A motor-driven screw under a gripper's frame sets the gripper's width. Its far end needs support. Datum: the screw's axis, y up to the frame, z from the support's outer face toward the gripper's middle.
- The frame's arm above is 44 wide and 8 thick. Its top lies at y 60 and it ends at z 6.5.
- Two M4 threads in the arm, entered from above, at 12 to either side of the axis and z 26.
- The screw's end runs in a plain bush, 8 outside, pressed into this part; its collar lies on the inner side.
- 600 rpm in short moves. If one side of the gripper jams, 90 N pushes along the screw.
- Light, since the arm carries it. 120 a year.

The support has to hang 60 below the top of the arm and hold one small bush, so a folded angle is enough. I cut 3 mm stainless 304 by laser and bend it once.

The upright is 44 wide, as wide as the arm, and ends 22 below the axis. At the top it folds over the arm's end and lies on its upper face. There the two M4 screws clamp it from above through 4.5 holes, so gravity pulls it onto the frame and not off it. The bend ends at z 6, just short of the arm's end at 6.5, so the leg lies flat.

A jam is the worst load: 90 N x 60 = 5,400 N mm on a section of 66 mm³, or 82 MPa, well under yield. The bush hole is reamed to 8, because a laser-cut edge is too rough for a press fit.

The part in CadQuery (millimetres):

```python
"""Tail bracket."""

import cadquery as cq

ADAPTER_T = 10
LEAD_SCREW_DROP = 70
CLEAR = {3: 3.4, 4: 4.5, 5: 5.5, 6: 6.6, 8: 9, 10: 11}  # ISO 273

GRIPPER_TOP = -ADAPTER_T
BRACKET_T = 3
BRACKET_W = 44
BRACKET_SCREWS = [(x, 26) for x in (-12, 12)]

top = LEAD_SCREW_DROP + GRIPPER_TOP - BRACKET_T

# A bend with one thickness of radius inside, and a straight leg
piece = (
    cq.Workplane("YZ")
    .moveTo(-22, 0)
    .lineTo(top, 0)
    .tangentArcPoint((2 * BRACKET_T, 2 * BRACKET_T))
    .line(0, 30)
    .line(-BRACKET_T, 0)
    .line(0, -30)
    .tangentArcPoint((-BRACKET_T, -BRACKET_T))
    .lineTo(-22, BRACKET_T)
    .close()
    .extrude(BRACKET_W / 2, both=True)
)

screw_holes = (
    cq.Workplane("XZ", origin=(0, top + 2 * BRACKET_T, 0))
    .pushPoints(BRACKET_SCREWS)
    .circle(CLEAR[4] / 2)
    .extrude(BRACKET_T)
)
ream = cq.Workplane("XY").circle(8 / 2).extrude(BRACKET_T)

result = piece.cut(screw_holes).cut(ream)
```
